- What it does: closes the goods compartment of a hotel robot by turning 102 degrees about the body's upright axis, inside the covers.
- Datum: that axis, heights above the floor, 0 degrees at the opening's middle, door shut.
- Opening: from a sill at 604 mm up; its half width grows from 138 to 146 mm.
- Room: fixed covers begin at radius 195; the bin ends at 187.5 at the sill and 185 at 834 mm up, then rounds in under the door's shoulder to 169 at its top, 865 mm up; the cover above clears to 881 mm.
- Carrier plate: radius 144, top face at 876, M3 threads on radius 108 at 0 and ±46 degrees and on radius 42 at ±35. A hub 54 mm across stands in the middle, up to 879.
- Guide rollers at 62 and 120 degrees, from 606 to 610 mm high, leave a gap between radii 189.7 and 193.3. The first pair must always hold the door.
- A hand forces the locked door with 150 N at its rim.
- Guests touch it daily. Yearly need: 2,000.

A leaf that turns inside the covers has to be part of a drum. Mine spans ±53 degrees at the top and ±53.7 at the foot, where its radius is 193, so its edges reach 193 x sin 53.7 = 156 mm at the foot and about 152 mm below the shoulder, 5 mm or more past the opening. Turned by 102 degrees, the last edge stands at about 144 mm and leaves the opening clear but for a few millimetres.

I mould it in PC-ABS, 3 mm thick, for knocks and daily handling. The lower rim then runs between the rollers with 0.3 mm on each side. Shut, the leaf would end short of the rollers at 62 degrees, so a tail 20 mm high carries the rim on to 70 degrees.

The wall leans in by 3 mm over its height, which is 0.6 degrees of draft for a mould pulled along the axis. In planes through that axis, the two upright edges would have no draft and would scrape along the steel over their whole height. So each leans outward by 0.5 degrees, which is 2.4 mm from top to foot, or 2.2 mm down to the tail. The tail's end leans by the same angle. A 45 mm shoulder leads into a flat top that lies on the carrier plate. Five screws hold it. The forcing hand's load passes through them into the carrier plate.

The part in CadQuery (millimetres):

```python
"""Door."""

import math
import cadquery as cq

WALL = 3
SEAM = 0.3  # gap between the door and the hub
DOOR_Z, DOOR_TOP, DOOR_R, DOOR_LEAN, DOOR_SHOULDER = 605, 879, 193, 3, 45
DOOR_HALF = 53  # at the top
EDGE_DRAFT = 0.5  # the upright edges lean outward toward the foot
DOOR_TAIL, DOOR_TAIL_H = 17, 20  # the rim runs on between the first rollers
HUB_FLANGE = 54


def polar(r, degrees):
    return r * math.cos(math.radians(degrees)), r * math.sin(math.radians(degrees))


DOOR_SCREWS = [polar(108, a) for a in (-46, 0, 46)] + [polar(42, a) for a in (-35, 35)]


def drum(inset, bore=0.0, arc=360, start=0):
    """The drum that the door is a sector of."""
    top = DOOR_TOP - inset
    return (
        cq.Workplane("XZ")
        .polyline([(bore, DOOR_Z), (DOOR_R - inset, DOOR_Z), (DOOR_R - DOOR_LEAN - inset, top), (bore, top)])
        .close()
        .revolve(arc, (0, 0, 0), (0, 1, 0))
        .faces(">Z")
        .edges(cq.selectors.RadiusNthSelector(-1))
        .fillet(DOOR_SHOULDER - inset)
        .rotate((0, 0, 0), (0, 0, 1), start)
    )


door = drum(0, bore=HUB_FLANGE / 2 + SEAM, arc=180, start=-90)
tail_top = DOOR_Z + DOOR_TAIL_H
# Half a drum is cut back to the free edge, the edge above the tail, and the tail's end
for angle, side, low, high in (
    (-DOOR_HALF, -1, DOOR_Z, DOOR_TOP),
    (DOOR_HALF, 1, tail_top, DOOR_TOP),
    (DOOR_HALF + DOOR_TAIL, 1, DOOR_Z, tail_top),
):
    lean = side * (high - low) * math.tan(math.radians(EDGE_DRAFT))
    beyond = (
        cq.Workplane("YZ")
        .polyline([(0, high), (lean, low), (side * DOOR_R, low), (side * DOOR_R, high)])
        .close()
        .extrude(2 * DOOR_R)
        .rotate((0, 0, 0), (0, 0, 1), angle)
    )
    door = door.cut(beyond)
door = door.cut(drum(WALL, start=180))

screws = cq.Workplane("XY", origin=(0, 0, DOOR_TOP)).pushPoints(DOOR_SCREWS).circle(3.4 / 2).extrude(20, both=True)
result = door.cut(screws)
```
